Where a four-pair cable ends inside its plug, the pairs must stay apart until they reach the wire carrier, or crosstalk rises at 500 MHz. The part sits in a cavity 9.23 mm wide and 4.4 mm high, between the carrier's two horns, which press on its upper outer corners over 1.1 x 1.1 mm, and the tips of a cable clamp 2.45 mm further back. Each pair is two 0.95 mm cores: one pair passes above, one below and one at each side of a centre 2.25 mm over the cavity's floor. The jacket, pinched to 7.15 x 4.45 mm about nearly the same centre, begins 3.3 mm behind the horns, and the part must stay located in it while wires are laid by hand. Make 4,000,000 a year, V-0 and see-through.

Four pairs around one centre suggest a block with four open channels, so that each pair is laid in from outside and not threaded. The channels are 2.1 mm wide, enough for two cores of 0.95 mm side by side. A 1.1 mm web separates the upper and lower pairs, and walls of about 1 mm separate these from the side pairs.

The block is 9.1 mm wide, 4.2 mm high and 2.2 mm long, which leaves 0.25 mm before the clamp's tips. Its upper corners stay solid for the horns.

Two posts, 3.5 mm long and 1 mm either side of the centre, push into the cable's end and hold the block during wiring. They taper from 1.15 to 1.05 mm, which helps them enter and leave the mould. The section is constant along the wires, so clear V-0 polycarbonate moulds in two plain halves.

The part in CadQuery (millimetres):

```python
"""Divider.

x runs back along the wires from the plug's front face, with the horns' ends at 8.2; z runs up, with the cavity's floor at -1.55.
"""

import cadquery as cq

WIDTH = 11.68
REAR_H = 8
TOP = REAR_H / 2
INSERT_W = 9.1
INSERT_TOP = 2.8
DIVIDER_X, DIVIDER_FLOOR, WEB_Z, WEB_T, SIDE_Y, CHANNEL_W, CHANNEL_R = (8.2, 10.4), -1.4, 0.7, 1.1, 2.1, 2.1, 0.3
POST_D, POST_L, POST_Y = (1.15, 1.05), 3.5, 1


def make_divider():
    body = cq.Workplane("XY", origin=(DIVIDER_X[0], 0, DIVIDER_FLOOR)).box(
        DIVIDER_X[1] - DIVIDER_X[0], INSERT_W, INSERT_TOP - DIVIDER_FLOOR, centered=(False, True, False)
    )

    # a channel for each pair
    web = cq.Workplane("YZ", origin=(0, 0, WEB_Z))
    upright = (
        web.rarray(1, WEB_T + TOP, 1, 2)
        .rect(CHANNEL_W, TOP)
        .extrude(DIVIDER_X[1])
        .edges("|X")
        .fillet(CHANNEL_R)
    )
    sideways = (
        web.rarray(2 * SIDE_Y + WIDTH, 1, 2, 1)
        .rect(WIDTH, CHANNEL_W)
        .extrude(DIVIDER_X[1])
        .edges("|X")
        .fillet(CHANNEL_R)
    )

    post = cq.Solid.makeCone(POST_D[0] / 2, POST_D[1] / 2, POST_L)
    posts = (
        cq.Workplane("YZ", origin=(DIVIDER_X[1], 0, WEB_Z))
        .pushPoints([(POST_Y, 0), (-POST_Y, 0)])
        .eachpoint(lambda loc: post.moved(loc), True)
    )
    return body.cut(upright).cut(sideways).union(posts)


result = make_divider()
```
